- Front of a motor drive; carries its display board and lets keys and connectors through.
- Datum: the panel's left and front faces and the underside of the drive's cover; x right, y back, z up. Positions x/z.
- Power connectors, 8.6 wide: 58.8 high at 12.7/93.5; 43.6 high at 12.7/37.
- Bus connector, 7.25 × 12.8, at 45/114.
- D-subs, mounted from behind: 44-way at 42.35/77.5, posts 47.04 apart; 15-way at 42.35/34, posts 24.99 apart. Standard cut-outs 11.4 × 42.6 and 11.4 × 20.5.
- Keys, 8 square, z 139, x 17, 27.5, 38, 48.5; pressed with 3.5 N.
- Five digits, 43 wide, at 30/169; 3 mm lamps at 51/154.5 and 51/147.5.
- Display board, on M3 posts: x 10 and 52, z 131 and 182.
- Left: heat sink groove, x −0.2 to 1.3, y 10 to 12.5.
- Right: cover wall at x 59, M3 screws at y 9, z 20 and 115, which also earth the panel through the cover. Cover above and below at z 189 and 1.
- 4,000 a year.

With this many openings in a flat face, laser-cut 1 mm DC01 is the direct answer: no punches, and two bends finish it before powder coating.

The left flange reaches y = 12.2, so it stands 2.2 mm deep in the heat sink's groove and needs no screws there. The right flange is 15 mm deep and has 4.2 mm holes for two clinch nuts, because 1 mm sheet is too thin to tap. Four more such holes take the display board's posts. All six are masked before powder coating, which would narrow them by over 0.1 mm. So is the right flange's outer face round its two holes, 10 mm across: the panel can be touched, and it is earthed only where bare metal meets the cover there.

Two of the posts sit close to the keys: from the hole's centre to the edge of a key's opening there are 3.6 mm at 52/131 and 4.9 mm at 10/131, where clinch posts of this size need about 6. Pressed in without support, they would bulge that edge toward the key, so the press tool has a steel block that fills the key's opening beside each of these two posts and holds its edge. The blocks are fitted to the coated opening, which is over 0.1 mm narrower than the 8.8 mm that the laser cuts.

The panel is 187.4 mm high and leaves 0.3 mm to the cover at top and bottom. The power and bus connectors have 0.3 mm of play all round, the keys 0.4 mm so that paint cannot make them stick. The strips between keys are 1.7 mm wide, enough since the keys press on their switches and not on the panel.

Each D-sub has its standard cut-out, crossed by a narrow slot for its posts.

CAD program (CadQuery, mm):

```python
"""Front panel."""

import cadquery as cq

CASE_W = 60
CASE_H = 190
SKIN = 1
BEND_R = 1
LIP = 15
LIP_END = 8
SINK_Y = 10
SINK_FACE = 5
TUCK = 2.5  # the panel's edge stands in a groove of the sink
SIDE_SCREWS_Z = (20, 115)
SIDE_SCREW_Y = 9
PCB_T = 1.6
LOW_POST = 12
HIGH_POST = 30
POWER_X = SINK_FACE + LOW_POST
POWER_TOP = POWER_X + PCB_T
CONTROL_X = POWER_TOP + HIGH_POST
BIG_PITCH, SMALL_PITCH, MAINS_Z, MOTOR_Z, BUS_Z = 7.62, 3.81, 93.5, 37, 114
HEADER_H = 8.6
SMALL_HEADER_H = 7.25
DSUB_H, CONTROL_PORT, ENCODER_PORT = 12.5, (77.5, 47.04, 38.4), (34, 24.99, 16.3)  # z, posts, shell: D-sub sizes B and E
DSUB_X = CONTROL_X - DSUB_H / 2
KEY_X = 17
KEY_PITCH = 10.5
KEY_Z = 139
KEY_SIZE = 8
LAMP_X, LAMP_Z, LAMP_D = 51, (154.5, 147.5), 3
WINDOW_Z = 169
WINDOW_W = 43
WINDOW_H = 13
DISPLAY_POSTS = [(x, z) for x in (10, 52) for z in (131, 182)]  # the lower two are pressed in with a steel block in the key's opening beside them
KEYS_X = [KEY_X + k * KEY_PITCH for k in range(4)]


def on_sink(x):
    """A plane parallel to the sink's face, drawn in (y, z)."""
    return cq.Workplane("YZ", origin=(x, 0, 0))


def on_panel(y):
    """A plane parallel to the front panel, drawn in (x, z); it faces the viewer."""
    return cq.Workplane("XZ", origin=(0, y, 0))


BEND = BEND_R + SKIN
CLINCH_D = 4.2


def header_length(ways):
    return (ways + 1) * BIG_PITCH + 5.5


def small_header_length():
    return 3 * SMALL_PITCH + 1.4


PANEL_PLAY = 0.3
PANEL_RIGHT, PANEL_LOW, PANEL_LEFT_END = CASE_W - SKIN, SKIN + PANEL_PLAY, SINK_Y + TUCK - 0.3
HEADER_X, SMALL_HEADER_X = POWER_X - HEADER_H / 2, CONTROL_X - SMALL_HEADER_H / 2
TERMINAL_OPENINGS = [(HEADER_X, MAINS_Z, HEADER_H + 0.6, header_length(6) + 0.6, 0.5), (HEADER_X, MOTOR_Z, HEADER_H + 0.6, header_length(4) + 0.6, 0.5),
                     (SMALL_HEADER_X, BUS_Z, SMALL_HEADER_H + 0.6, small_header_length() + 0.6, 0.5)]
DSUB_CUTOUT_W, DSUB_CUTOUT_OVER = 11.4, 4.2  # rear-mounting cut-outs to IEC 60807-3, 11.4 x 20.5 and 11.4 x 42.6: the plug's shell passes
DSUB_OPENINGS = [(DSUB_X, z, *size) for z, posts, shell in (CONTROL_PORT, ENCODER_PORT) for size in ((DSUB_CUTOUT_W, shell + DSUB_CUTOUT_OVER, 3), (3.2, posts + 3.2, 1.5))]
KEY_OPENINGS = [(x, KEY_Z, KEY_SIZE + 0.8, KEY_SIZE + 0.8, 1.2) for x in KEYS_X]
PANEL_OPENINGS = TERMINAL_OPENINGS + KEY_OPENINGS + DSUB_OPENINGS + [(CASE_W / 2, WINDOW_Z, WINDOW_W, WINDOW_H - 2, 1)]
PANEL_HOLES = [(LAMP_D + 0.3, [(LAMP_X, z) for z in LAMP_Z]), (CLINCH_D, DISPLAY_POSTS)]

middle, high = CASE_W / 2, CASE_H - 2 * PANEL_LOW
left = (
    cq.Workplane("XY", origin=(0, 0, PANEL_LOW))
    .moveTo(0, PANEL_LEFT_END)
    .lineTo(0, BEND)
    .tangentArcPoint((BEND, -BEND))
    .lineTo(PANEL_RIGHT - BEND, 0)
    .lineTo(PANEL_RIGHT - BEND, SKIN)
    .lineTo(BEND, SKIN)
    .tangentArcPoint((-BEND_R, BEND_R))
    .lineTo(SKIN, PANEL_LEFT_END)
    .close()
    .extrude(high)
)
right = (
    cq.Workplane("XY", origin=(0, 0, LIP_END))
    .moveTo(middle, 0)
    .lineTo(PANEL_RIGHT - BEND, 0)
    .tangentArcPoint((BEND, BEND))
    .lineTo(PANEL_RIGHT, LIP)
    .lineTo(PANEL_RIGHT - SKIN, LIP)
    .lineTo(PANEL_RIGHT - SKIN, BEND)
    .tangentArcPoint((-BEND_R, -BEND_R))
    .lineTo(middle, SKIN)
    .close()
    .extrude(CASE_H - 2 * LIP_END)
)
panel = left.union(right)
for x, z, w, h, r in PANEL_OPENINGS:
    panel = panel.cut(on_panel(SKIN).center(x, z).rect(w, h).extrude(SKIN).edges("|Y").fillet(r))
for d, places in PANEL_HOLES:
    panel = panel.cut(on_panel(SKIN).pushPoints(places).circle(d / 2).extrude(SKIN))
panel = panel.cut(
    on_sink(PANEL_RIGHT).pushPoints([(SIDE_SCREW_Y, z) for z in SIDE_SCREWS_Z]).circle(CLINCH_D / 2).extrude(-SKIN)
)

result = panel
```
